This shaft joins a detachable drive to the thigh link of an exoskeleton and carries 57 N m at the peak, both ways. The datum is the link's middle. Two ball bearings, 15 mm bore and 7 mm wide, have their outer faces 23.5 mm to each side; the outer one sits in a plate whose outside face is at 24 mm. A 5 mm hardened dowel, 30 mm long, crosses the shaft at the datum and ties it to the aluminium link. The drive's coupling needs three claws, each 54° wide, 28 mm outside, 13 mm inside and 6 mm high, one of them in line with the cross dowel. The shaft must slide in from the outer side through both bearings. Four a year, for indoor use, and weight counts.

Torque enters at the claws and leaves at the cross dowel, so only the outer half works hard. The section through the 5 mm hole decides the material: 57 N m there gives about 125 MPa of shear before the hole's own stress peak. Alloy steel 42CrMo4 takes that with margin.

The shaft is turned to 14.98 mm, and 0.005 mm of nickel all round brings it to the 14.99 mm drawn, a sliding fit in the bearings. An 18 mm ring bears only on the outer bearing's inner race and holds the 28 mm head 0.5 mm off the plate. The head's base is 4 mm thick.

The claws are milled from the head. At a mean radius of 10.25 mm each carries 1.9 kN on a 7.5 × 6 mm face, or 41 MPa.

The inner end carries no torque, so a 10 mm bore, 16 mm deep, lightens it and stops short of the cross hole. The piece is tumbled and nickel plated against rust.

The part in FreeCAD (millimetres):

```python
"""Hip shaft."""

import FreeCAD as App
import Part
from FreeCAD import Vector

LARGE_BEARING = dict(bore=15, outside=28, seat=27.98, width=7, flange=30.5, lip=1.5)  # F6902ZZ in an N7 seat
DOWEL_D = 5
PLATE_T = 6
HIP_GAP = 36
BAR_RING_D = 18
SHAFT_D, JAW_D, JAW_BASE, JAW_H, JAW_BORE, JAW_COUNT, JAW_ANGLE, JAW_GAP = 14.99, 28, 4, 6, 13, 3, 54, 0.5
HIP_SHAFT_HOLLOW = (10, 16)  # in its inner end, which carries no torque
X = Vector(1, 0, 0)
Z = Vector(0, 0, 1)


def drilled(shape, point, way, d, depth):
    return shape.cut(Part.makeCylinder(d / 2, depth, point, way))


def jaw_neck(gap):
    """Along the shaft from the link's middle: the outer bearing's outer face, and the underside of the head."""
    return gap / 2 - LARGE_BEARING["lip"] + LARGE_BEARING["width"], gap / 2 + PLATE_T + JAW_GAP


def jaw_shaft(gap):
    """The shaft along z, with three claws on its head for a drive module. One claw lies in line with the cross hole, and clocks it."""
    shoulder, head = jaw_neck(gap)
    shaft = Part.makeCylinder(SHAFT_D / 2, 2 * shoulder, Z * -shoulder)
    shaft = shaft.makeChamfer(0.5, [e for e in shaft.Edges if e.CenterOfMass.z < -shoulder + 0.01])
    collar = Part.makeCylinder(BAR_RING_D / 2, head - shoulder, Z * shoulder)

    # The claws are what is left of the head between the bore and the gaps
    floor = Z * (head + JAW_BASE)
    jaws = Part.makeCylinder(JAW_D / 2, JAW_BASE + JAW_H, Z * head)
    jaws = drilled(jaws, floor, Z, JAW_BORE, JAW_H + 1)
    pitch = 360 / JAW_COUNT
    for i in range(JAW_COUNT):
        space = Part.makeCylinder(JAW_D, JAW_H + 1, floor, Z, pitch - JAW_ANGLE)
        space.rotate(Vector(0, 0, 0), Z, i * pitch + JAW_ANGLE / 2)
        jaws = jaws.cut(space)

    shaft = shaft.fuse(collar).fuse(jaws).removeSplitter()
    return drilled(shaft, X * -SHAFT_D, X, DOWEL_D, 2 * SHAFT_D)


shaft = jaw_shaft(HIP_GAP)
shaft = drilled(shaft, Z * -jaw_neck(HIP_GAP)[0], Z, *HIP_SHAFT_HOLLOW)

result = shaft.removeSplitter()
Part.show(result)
```
